A slanted pod on a surgical robot's head houses a microscope camera, and its upper end needs a lid; twenty a year. With the pod's rim as datum, the pod is 41 × 66 mm outside with 10 mm corners, has a 2.5 mm wall, and is split lengthwise into two halves that should stay flush at the rim. The camera ends 4 mm below the rim. One 66 mm side is flat and faces outward. The lid is the machine's green colour mark, to be seen from above and from the side. It carries no load, is wiped with disinfectant, and is bonded to the front half only.

Colour that goes right through can't be wiped or scratched off, so I print the lid in tinted resin and leave it unpainted. At twenty a year a mould isn't worth its price.

The lid carries on the pod's outline for 17 mm and ends in a 2 mm roof with a 3 mm rounded edge. It is hollow, to save resin. A spigot 3 mm deep goes into the rim with 0.3 mm of play all round. It reaches into both halves, so they line up even though only the front one is bonded.

For the view from the side, a tail 1.6 mm thick runs 52 mm down the flat outer face. It is 19 mm wide for most of its length and widens toward the lid. It stands 0.1 mm off the pod, so it doesn't bind when the lid goes on.

The model, in CadQuery:

```python
"""Right pod cap. From the pod's rim, along its axis."""

import cadquery as cq

POD_ROWS = [(90, 14, -16, 16, 11, 11), (112, 16.5, -21, 21, 13, 13), (160, 19, -28, 28, 14, 14), (215, 20.5, -33, 33, 12, 12), (284, 20.5, -33, 33, 10, 10)]
POD_WALL = 2.5
POD_CAP = 17
POD_TAIL = 52


def rounded(width, depth, radius, z, height):
    return (
        cq.Workplane("XY", origin=(0, 0, z))
        .rect(width, depth)
        .extrude(height)
        .edges("|Z")
        .fillet(radius)
    )


_, half, low, high, r, _ = POD_ROWS[-1]

cap = rounded(2 * half, high - low, r, 0, POD_CAP).faces(">Z").edges().fillet(3)
cap = cap.union(rounded(2 * (half - POD_WALL - 0.3), high - low - 2 * POD_WALL - 0.6, r - POD_WALL, 0, -3))
cap = cap.cut(rounded(2 * (half - POD_WALL - 1.8), high - low - 2 * POD_WALL - 3.6, r - 4, -3, POD_CAP + 1))

# tail down the outer side
tail = (
    cq.Workplane("YZ", origin=(half + 0.1, 0, 0))
    .polyline([(-16, POD_CAP - 4), (high - r, POD_CAP - 4), (high - r, -POD_TAIL), (4, -POD_TAIL), (4, -12), (-16, -6)])
    .close()
    .extrude(1.6)
    .edges(cq.selectors.NearestToPointSelector((half + 0.9, 4, -12)))
    .fillet(4)
    .edges("|X and <Z")
    .fillet(2)
)
block = cq.Workplane("XY", origin=(half - 1, -16, 0.2)).box(2, high - r + 16, POD_CAP - 4.2, centered=False)

result = cap.union(tail).union(block)
```
